This is the floor of a 760 by 700 mm arcade cabinet of up to 130 kg, used indoors; 500 are needed a year. Measured from the middle of its underside (x right, y back), four 50 mm square posts with 30 mm outer corner radii stand on its corners, each taking two 6.3 mm screws at 36/15.6 and 15.6/36 mm in from the outer faces and a corner cap's 4.2 mm tapping screw at 23/23, while casters bolt on below at x ±288, y ±310 with four M6 on 52 by 46 mm, through 3 mm steel channels that lie on top. Side and back panels stand 20 mm above the underside, a chute is screwed down at x -335 and -79, y -216 and 20, an electrics panel at x 40 and 260, y -165, and an M4 earth stud sits at (0, 150).

The channels stiffen the floor over the casters; the tray ties the posts together and carries the light fittings. I use 1.5 mm DC01, laser-cut, folded, and powder coated after the channels are welded in.

Four rims, 20 mm high, stiffen the edges and give the panels their ledge. They stop at the posts, so the posts stand on flat sheet and no corner needs welding. The floor's corners are set in 3 mm from the outline, with a 27 mm radius that follows the posts' 30 mm.

All holes come off the laser in the same cut, which fixes posts, casters and chute to one another without a jig. Post screws and caster bolts get 7 mm. The caps, chute and electrics panel get 3.3 mm pilots for 4.2 mm tapping screws, so no nuts are needed below. The earth stud presses into a 4 mm hole.

The part in build123d (millimetres):

```python
"""Base tray."""

import math
from build123d import *

WIDTH = 760
DEPTH = 700
POST = 50
POST_R = 30
FRONT_SPAN, SIDE_SPAN = WIDTH - 2 * POST, DEPTH - 2 * POST
TRAY_T = 1.5
TRAY_RIM = 20
PORTS = [(36, 15.6), (15.6, 36)]
CAP_SCREW = (23, 23)
PILOT = 3.3
BASE_EARTH = (0, 150)
CASTER_X = 288
CASTER_Y = 310
CASTER_BOLTS = (52, 46)
CHUTE_X = (-322, -92)
CHUTE_Y = (-326, 70)
CHUTE_FOOT = 22
CHUTE_SCREWS = (110, 346)
RACK_X = 150
RACK_Y = -150
RACK_FLANGE = 24
RACK_SCREWS = (-110, 110)
X, Y, Z = Vector(1, 0, 0), Vector(0, 1, 0), Vector(0, 0, 1)
CUT = Mode.SUBTRACT


def across(axis, at):
    """The sketch plane square to an axis. Its coordinates are X: (y, z), Y: (x, z), Z: (x, y)."""
    return {"X": Plane.YZ.offset(at), "Y": Plane.XZ.offset(-at), "Z": Plane.XY.offset(at)}[axis]


def prism(sketch, axis, start, end, mode=Mode.ADD):
    """Extrudes a sketch along an axis, from start to end."""
    extrude(across(axis, start) * sketch, amount=end - start, dir={"X": X, "Y": Y, "Z": Z}[axis], mode=mode)


def discs(spots, d):
    with BuildSketch() as sketch:
        with Locations(*spots):
            Circle(d / 2)
    return sketch.sketch


def pads(spots, w, h, r=0):
    with BuildSketch() as sketch:
        with Locations(*spots):
            RectangleRounded(w, h, min(r, 0.499 * min(w, h))) if r else Rectangle(w, h)
    return sketch.sketch


def grid(w, h, centre=(0, 0)):
    return [(centre[0] + i * w / 2, centre[1] + j * h / 2) for i in (-1, 1) for j in (-1, 1)]


def holes(axis, spots, d, start, end):
    prism(discs(spots, d), axis, start, end, CUT)


def bent(points, t, radii=None):
    """The section of a bent strip. The points are the corners of one face, and the metal lies to their left."""
    p = [Vector(*q) for q in points]
    ways = [(b - a).normalized() for a, b in zip(p, p[1:])]
    left = [Z.cross(w) for w in ways]
    edges, ends = [], []
    for depth in (0, t):
        here = first = p[0] + left[0] * depth
        for k, r in enumerate(radii or [t] * (len(p) - 2)):
            turn = math.copysign(1, ways[k].cross(ways[k + 1]).Z)
            face_r = r + t if turn > 0 else r
            centre = p[k + 1] + (left[k] + left[k + 1]) * (turn * face_r / (1 + ways[k].dot(ways[k + 1])))
            arc = [centre - n.normalized() * (turn * face_r - depth) for n in (left[k], left[k] + left[k + 1], left[k + 1])]
            edges += [Edge.make_line(here, arc[0]), Edge.make_three_point_arc(*arc)]
            here = arc[2]
        last = p[-1] + left[-1] * depth
        edges.append(Edge.make_line(here, last))
        ends.append((first, last))
    return Face(Wire([*edges, *(Edge.make_line(a, b) for a, b in zip(*ends))]))


def fold(axis, points, t, start, end, radii=None):
    """A bent strip, with its bends along the axis. The inside radius is one thickness unless given."""
    prism(bent(points, t, radii), axis, start, end)


CORNERS = [Pos(i * WIDTH / 2, j * DEPTH / 2) * Rot(0, 0, 90 * k) for k, (i, j) in enumerate([(-1, -1), (1, -1), (1, 1), (-1, 1)])]
CASTERS = grid(2 * CASTER_X, 2 * CASTER_Y)
CASTER_HOLES = [spot for centre in CASTERS for spot in grid(*CASTER_BOLTS, centre)]
CHUTE_FEET = [(x, CHUTE_Y[0] + y) for x in (CHUTE_X[0] - CHUTE_FOOT + 9, CHUTE_X[1] + CHUTE_FOOT - 9) for y in CHUTE_SCREWS]
RACK_FEET = [(RACK_X + x, RACK_Y - RACK_FLANGE + 9) for x in RACK_SCREWS]


def at_corners(spots):
    return [tuple((corner * Pos(x, y)).position)[:2] for corner in CORNERS for x, y in spots]


def tray(t):
    """Floor and four rims, from sheet of thickness t; the posts stand on the floor's corners."""
    zone = 2 * t
    prism(pads([(0, 0)], WIDTH - 2 * zone, DEPTH - 2 * zone, POST_R - zone), "Z", 0, t)
    for axis, half, span in (("X", DEPTH / 2, FRONT_SPAN), ("Y", WIDTH / 2, SIDE_SPAN)):
        fold(axis, [(-half, TRAY_RIM), (-half, 0), (half, 0), (half, TRAY_RIM)], t, 0.2 - span / 2, span / 2 - 0.2)
    holes("Z", at_corners(PORTS), 7, 0, t)
    holes("Z", at_corners([CAP_SCREW]), PILOT, 0, t)


with BuildPart() as part:
    tray(TRAY_T)
    holes("Z", [BASE_EARTH], 4, 0, TRAY_T)
    holes("Z", CASTER_HOLES, 7, 0, TRAY_T)
    holes("Z", CHUTE_FEET + RACK_FEET, PILOT, 0, TRAY_T)

result = part.part
```
